A right-hand Tr12 × 2 lead screw moves one jaw of an electric gripper, and this nut passes the thrust to the jaw's carrier. The carrier's lug has a 16 mm bore, 13 mm long, and an outer face 34 mm high with M4 threads 13 mm above and below the axis. Guide blocks leave 20 mm of width about the axis. Gripping drives the lug outward against the nut with 588 N, and a jam with up to 1,600 N. The screw is greased stainless steel and turns at 1,000 rpm when unloaded. It must hold the load when power fails, so friction in the thread is welcome. 200 a year.

A plain greased thread suits a drive that must not run back, so the nut is phosphor bronze, which runs well on stainless steel. I turn it and cut the thread in one clamping, then mill two flats.

The flange goes on the lug's outer face. Grip presses the lug against it, and the two M4 screws carry the thread's torque and the pull when the jaw opens. It is 5 mm thick, 34 mm high like the lug, and 16 mm wide, which leaves 2 mm to the guide blocks on each side.

The body is 15.9 mm in diameter and fills the 13 mm bore. With the flange that gives 18 mm of length. Less the 1.4 mm chamfers there are 7.6 turns, each with about π × 11 × 1 = 35 mm² of flank. The pressure is 2.2 MPa at full grip and 6 MPa in a jam, low for greased bronze.

The model, in CadQuery:

```python
"""Right nut. z = 0 where the flange bears on the lug; z points outward along the screw's axis, y points up."""

import math
import cadquery as cq

LEAD_IN = 0.4
OPENING = 47.5
LUG_X = (1, 14)
LUG_H = 34
LUG_BORE = 16
SLOT_TILT = -45
LEAD = 2
THREAD_DEEP = 1.25
THREAD_ROOT_W = 0.6
THREAD_PLAY = 0.1
FLANK = 15
NUT_BORE, NUT_MOUTH, NUT_D, NUT_FLANGE_T, NUT_FLANGE_W, NUT_PITCH = 10, 1.4, LUG_BORE - 0.1, 5, 16, 26
CLEAR = {2: 2.4, 3: 3.4, 4: 4.5, 6: 6.6}


def both(size, middle=0):
    return middle - size / 2, middle + size / 2


def turned(*profile):
    """Revolves an outline of (radius, z) points about z."""
    return cq.Workplane("XZ").polyline(profile).close().revolve(360, (0, 0, 0), (0, 1, 0))


def thread_groove(root_r, open_r, root_w, left):
    """One turn of a trapezoidal groove, from its root out past the crest."""
    open_w = root_w + 2 * abs(open_r - root_r) * math.tan(math.radians(FLANK))
    path = cq.Wire.makeHelix(LEAD, LEAD, (root_r + open_r) / 2, lefthand=left)
    return (
        cq.Workplane("XZ")
        .polyline([(root_r, -root_w / 2), (open_r, -open_w / 2), (open_r, open_w / 2), (root_r, root_w / 2)])
        .close()
        .sweep(cq.Workplane(obj=path), isFrenet=True)
    )


NUT_BODY_L = LUG_X[1] - LUG_X[0]


def nut_thread_start(left):
    """Where the groove crosses the nut's x axis, so that the jaws stand evenly about the middle."""
    return ((0 if left else LEAD / 2) - LEAD * SLOT_TILT / 360 - OPENING - LUG_X[1]) % LEAD


left = False

bore, body, rim = NUT_BORE / 2, NUT_D / 2, LUG_H / 2
groove = thread_groove(bore + THREAD_DEEP, bore - 0.2, THREAD_ROOT_W + THREAD_PLAY, left).val()
thread = (
    cq.Workplane("XY")
    .pushPoints([(0, 0, nut_thread_start(left) + LEAD * k) for k in range(-9, 3)])
    .eachpoint(lambda loc: groove.moved(loc))
)

nut = turned(
    (bore + NUT_MOUTH, -NUT_BODY_L), (body - LEAD_IN, -NUT_BODY_L), (body, LEAD_IN - NUT_BODY_L), (body, 0), (rim, 0), (rim, NUT_FLANGE_T),
    (bore + NUT_MOUTH, NUT_FLANGE_T), (bore, NUT_FLANGE_T - NUT_MOUTH), (bore, NUT_MOUTH - NUT_BODY_L),
)
nut = nut.intersect(cq.Workplane("XY").box(NUT_FLANGE_W, 2 * LUG_H, 2 * LUG_H))
nut = nut.cut(
    cq.Workplane("XY")
    .pushPoints([(0, y) for y in both(NUT_PITCH)])
    .circle(CLEAR[4] / 2)
    .extrude(NUT_FLANGE_T)
)
nut = nut.cut(thread)

result = nut
```
